Job: hold an adjusting screw that pushes a rack drive sideways into mesh, and keep it there.

- The drive sits on a plate 15 mm thick, which slides on the carriage before it is clamped.
- This part stands on the carriage, 5 mm from the edge of that plate.
- An M10 screw through it must meet the edge squarely, 10 mm above the carriage. A nut locks the screw on the far side.
- The carriage has two M8 threads, 54 mm apart, in a line parallel to the edge. The line lies 17.5 mm from it. The screws for them are socket cap screws of class 12.9.
- The teeth push the drive back with up to 4.5 kN, should its own clamping slip.
- Indoors, near an oiled rack. 60 a year.

A plain block does this. I saw it from S235 flat bar to 80 x 25 x 20 mm, then drill, tap and zinc it. At one per machine nothing more elaborate earns its set-up.

The 25 mm depth puts its front 5 mm from the drive plate and gives the M10 push screw 25 mm of thread, well over twice its diameter. The thread runs through at half the block's height, 10 mm up, so the screw meets the 15 mm edge fully.

Two 9 mm holes, 54 mm apart, take the M8 screws from above. They stand either side of the push screw, so its force splits evenly. Tightened to 25 kN each, at a friction of 0.15, they hold 2 × 25 × 0.15 = 7.5 kN against the 4.5 kN that may come. The length of 80 mm leaves 8.5 mm of metal outside each hole.

CAD program (CadQuery, mm):

```python
"""Push block."""

import cadquery as cq

CLEAR = {3: 3.4, 4: 4.5, 5: 5.5, 6: 6.6, 8: 9, 10: 11, 12: 13.5, 16: 17.5, 20: 22}
PUSH_BLOCK = (80, 25, 20)

block = cq.Workplane("XY").box(*PUSH_BLOCK, centered=(True, True, False))

# bolts
block = block.faces(">Z").workplane(origin=(0, 0, 0)).pushPoints([(-54 / 2, 0), (54 / 2, 0)]).hole(CLEAR[8])

# push screw, tapped through
block = block.faces(">Y").workplane(origin=(0, 0, 10)).hole(10)

result = block
```
